This pin carries supply, data or video from a push rod's plug into a sewer camera head. The plug touches its outer face, which is the datum; depths run inward.

It sits in a plastic carrier with a 2 mm hole, 6.0 deep in all. The hole's mouth is a seat of 3.3 mm, 1.85 deep, which also has to hold a 2 x 0.8 mm O-ring. The outer face must be flush with the carrier. Behind the carrier is a socket for a 1 mm pin. Its mouth is 6.4 deep, its fingers grip at 8.4, and there is room to 9.8.

Current is 0.3 A. Water at 10 bar may press on the face, and unplugging must not draw the pin out. Each head has six, so 1,800 a year.

Phosphor bronze is turned from bar and gilded, because the outer face is rubbed at every plugging and may get wet.

The head is 3.26 mm across and 0.7 thick. That leaves 1.15 mm of the seat's depth for the O-ring. The shank is 2.02 mm, so the ring's 0.8 mm cord has 0.64 mm between shank and seat, a squeeze of 20%.

The shank is a light press in the 2 mm hole. At its inner end a short barb rises to 2.1 mm: its taper leads in, and its step faces the head and resists a pull from the plug. It ends 6.0 deep, level with the end of the hole.

A 1 mm tail goes on to 9.0, which is 0.6 past the socket's grip. Its tip is chamfered 0.25 mm to find the fingers. Nothing is soldered to the pin, so the carrier can be unplugged.

The model, in build123d:

```python
"""Contact."""

from build123d import *

INSERT_X = 76.1
INSERT_BACK = 82.7
SOLDER_ROOM = (13, 0.6)
CONTACT_D = 2
CONTACT_LENGTH = 9
CONTACT_HEAD = 0.7
CONTACT_SEAT = (3.3, 1.85)
CONTACT_SHANK, BARB_LENGTH = INSERT_BACK - INSERT_X - SOLDER_ROOM[1], 0.7
TAIL_D, BARB_R, PIN_SHANK = 1, 1.05, (BARB_LENGTH - CONTACT_SHANK, CONTACT_SHANK - BARB_LENGTH - CONTACT_HEAD, 1.01)  # the barb only holds it in
CONTACT_OUTSIDE = [(-CONTACT_LENGTH, TAIL_D / 2, -0.25), (-CONTACT_SHANK, TAIL_D / 2), (-CONTACT_SHANK, BARB_R - 0.1), (PIN_SHANK[0] - 0.1, BARB_R),
                   (-CONTACT_HEAD, BARB_R), (-CONTACT_HEAD, CONTACT_SEAT[0] / 2 - 0.02), (0, CONTACT_SEAT[0] / 2 - 0.02, -0.1)]


def outline(*corners):
    """A closed sketch through its corners."""
    area = sum(a[0] * b[1] - a[1] * b[0] for a, b in zip(corners, corners[1:] + corners[:1]))
    with BuildSketch() as sketch:
        Polygon(*[c[:2] for c in corners][:: 1 if area > 0 else -1], align=None)
        for a, b, size in (c for c in corners if len(c) == 3):
            corner = sketch.vertices().sort_by_distance((a, b, 0))[0]
            fillet(corner, size) if size > 0 else chamfer(corner, -size)
    return sketch.sketch


def section(outside, inside=None, axis=Axis.X):
    """The half section of a turned piece, laid on its axis."""
    inside = inside or [(outside[0][0], 0), (outside[-1][0], 0)]
    corners = [*outside, *inside[::-1]]
    if inside[0][0] != outside[0][0]:
        corners.append((outside[0][0], 0))
    return (Plane.XY if axis == Axis.X else Plane.ZX) * outline(*corners)


def groove(sizes, mouth_r, axis=Axis.X):
    start, width, floor_r = sizes
    return section([(start, mouth_r), (start + width, mouth_r)], [(start, floor_r), (start + width, floor_r)], axis)


with BuildPart() as contact:
    revolve(section(CONTACT_OUTSIDE, axis=Axis.Z), Axis.Z)
    revolve(groove(PIN_SHANK, CONTACT_D, Axis.Z), Axis.Z, mode=Mode.SUBTRACT)

result = contact.part
```
